Two rodless pistons face each other in the 38.1 mm bore of an air gripper, each pushing its jaw with up to 798 N at 7 bar through an 11 mm pin that crosses it at right angles. From the pin's axis, the stops for its end faces lie 25 mm to each side, on the cap and on the other piston, and air must still get in between them; the pin's slots in the bore wall, with their relief, reach up to 20.1 mm to either side as the piston moves, and are open to atmosphere. The pin bends under load. Switches outside the bore, 90° round from the pin, have to sense the piston whichever way round it is fitted, and 800 a year should each last a million cycles between seal changes.

Because the slots vent the middle, each end needs its own seal. The O-ring grooves are centred 21.9 mm from the pin and start at 20.3 mm, just beyond the relief. Grooves for PTFE wear bands lie inboard at 15.5 mm and keep the 37.7 mm aluminium skirt off the bore.

It is turned from 6061-T6, with skirt and all four grooves in one chucking so that they run true. The pin hole and magnet pockets follow on the mill.

The pin bears only on a land 7.7 mm long in the middle, and the hole is opened to 12 mm beyond it, so a bending pin doesn't tilt the piston. Pressure on the land is 798 / (7.7 × 11) = 9 MPa. A pocket for a magnet on each side lets the piston go in either way round. A boss 0.4 mm high on each end face keeps a gap for the air.

CAD program (FreeCAD, mm):

```python
"""Piston."""

import math

import FreeCAD as App
import Part
from FreeCAD import Vector

DRILL_POINT = 140
WAYS = (-1, 1)  # opposite sides of the piston
BODY_L = 133.4
STROKE = 12.7  # of each jaw
BORE_D = 38.1
SPIGOT_L = 4
PISTON_L = BODY_L / 2 - SPIGOT_L - STROKE
PISTON_D, PISTON_LEAD, BOSS_D, BOSS_H = BORE_D - 0.4, 0.3, 16, 0.4
SEAL_GROOVE_D = 33.8
SEAL_GROOVE_W = 3.2
SEAL_AT = 21.9
BAND_GROOVE_D = 35
BAND_GROOVE_W = 5.8
BAND_AT = 15.5
MAGNET_SEAT_D = 6.1
MAGNET_FLOOR = 15.4
PIN_HOLE_D, PIN_HOLE_LAND, PIN_HOLE_RELIEF_D = 11.1, 8, 12  # only a short land bears, so that the bending pin doesn't tilt the piston
OVERRUN = 1  # of the cutters, out of the metal


def point_length(d, angle=DRILL_POINT):
    return d / 2 / math.tan(math.radians(angle / 2))


def flat_hole(d, floor, normal):
    """A cutter from its floor, measured from the piston's axis, out along normal."""
    return Part.makeCylinder(d / 2, r - floor + OVERRUN, normal * floor, normal)


def drilled_hole(d, floor, normal):
    point = Part.makeCone(d / 2, 0, point_length(d), normal * floor, normal * -1)
    return flat_hole(d, floor, normal).fuse(point)


end, r = PISTON_L / 2, PISTON_D / 2
half = [(0, end), (BOSS_D / 2, end), (BOSS_D / 2 + BOSS_H, end - BOSS_H), (r - PISTON_LEAD, end - BOSS_H), (r, end - BOSS_H - PISTON_LEAD)]
for along, root, width in ((SEAL_AT, SEAL_GROOVE_D, SEAL_GROOVE_W), (BAND_AT, BAND_GROOVE_D, BAND_GROOVE_W)):
    half += [(r, along + width / 2), (root / 2, along + width / 2), (root / 2, along - width / 2), (r, along - width / 2)]
outline = half + [(x, -z) for x, z in reversed(half)]
points = [Vector(x, 0, z) for x, z in outline]
profile = Part.Face(Part.makePolygon(points + points[:1]))
piston = profile.revolve(Vector(0, 0, 0), Vector(0, 0, 1), 360)

piston = piston.cut(Part.makeCylinder(PIN_HOLE_D / 2, PISTON_D + 2 * OVERRUN, Vector(-r - OVERRUN, 0, 0), Vector(1, 0, 0)))
for way in WAYS:
    piston = piston.cut(drilled_hole(PIN_HOLE_RELIEF_D, PIN_HOLE_LAND / 2, Vector(way, 0, 0)))
    piston = piston.cut(flat_hole(MAGNET_SEAT_D, MAGNET_FLOOR, Vector(0, way, 0)))

result = piston.removeSplitter()
Part.show(result)
```
